At the rear end of a motor shaft, a resolver's rotor has to be held against its shoulder by a single M5 × 12 screw in the shaft's centre, and this piece passes the screw's force to the rotor. The rotor's end face is a ring from 12 to 18 mm in diameter, cut through by a keyway 4 mm wide and 1.8 mm deep, and stands 1 mm beyond the shaft's end, where the tapped centre hole opens in a 60° countersink 6.5 mm wide; the screw head is 8.5 mm across, the shaft turns at 3,000 rpm and reverses often, and 3,000 are needed a year.

The screw head is smaller than the rotor's bore, so something must bridge from one to the other. A plain disc of 17 mm does it: it overlaps the rotor's face by 2.5 mm, of which 2.2 mm bear inside the chamfer, all round but for the keyway, and stays inside that face's 18 mm edge. Because the rotor stands 1 mm proud, the disc bears on it alone and never on the shaft.

The thickness is 3.5 mm. It has to carry the screw's force across the open 12 mm bore without dishing, yet leave thread: 12 − 3.5 − 1 = 7.5 mm of the screw still enters the shaft. The countersink takes the first 1.3 mm of that, so 6.2 mm are in thread, still more than the screw's diameter.

The hole is 5.3 mm, close to the screw, so the disc runs nearly true. It is turned from free-cutting bar and parted off, with 0.3 mm chamfers on both outer edges and at both ends of the hole, so it can go on either way round. The fillet under an M5 head may be up to 5.7 mm across, so the head could ride on a sharp edge of the 5.3 mm hole instead of lying flat. The chamfers open the hole's ends to 5.9 mm, which clears the fillet.

CAD program (build123d, mm):

```python
"""End disc."""

from build123d import *

BREAK = 0.3  # chamfers; those of the hole clear the fillet under the screw's head
END_DISC_D, END_DISC_BORE, END_DISC_T = 17, 5.3, 3.5  # clamps the resolver's rotor


def section(*points, plane=Plane.XZ):
    """Half section (r, z) of a round piece; a third figure rounds that corner."""
    with BuildSketch(plane) as half:
        with BuildLine():
            Polyline(*[p[:2] for p in points], close=True)
        make_face()
        for r, z, radius in (p for p in points if len(p) == 3):
            fillet(half.vertices().sort_by_distance((r, z, 0))[0], radius)
    return half.sketch


r, bore = END_DISC_D / 2, END_DISC_BORE / 2
with BuildPart() as disc:
    revolve(section((bore + BREAK, 0), (r - BREAK, 0), (r, BREAK), (r, END_DISC_T - BREAK), (r - BREAK, END_DISC_T), (bore + BREAK, END_DISC_T), (bore, END_DISC_T - BREAK), (bore, BREAK)), Axis.Z)

result = disc.part
```
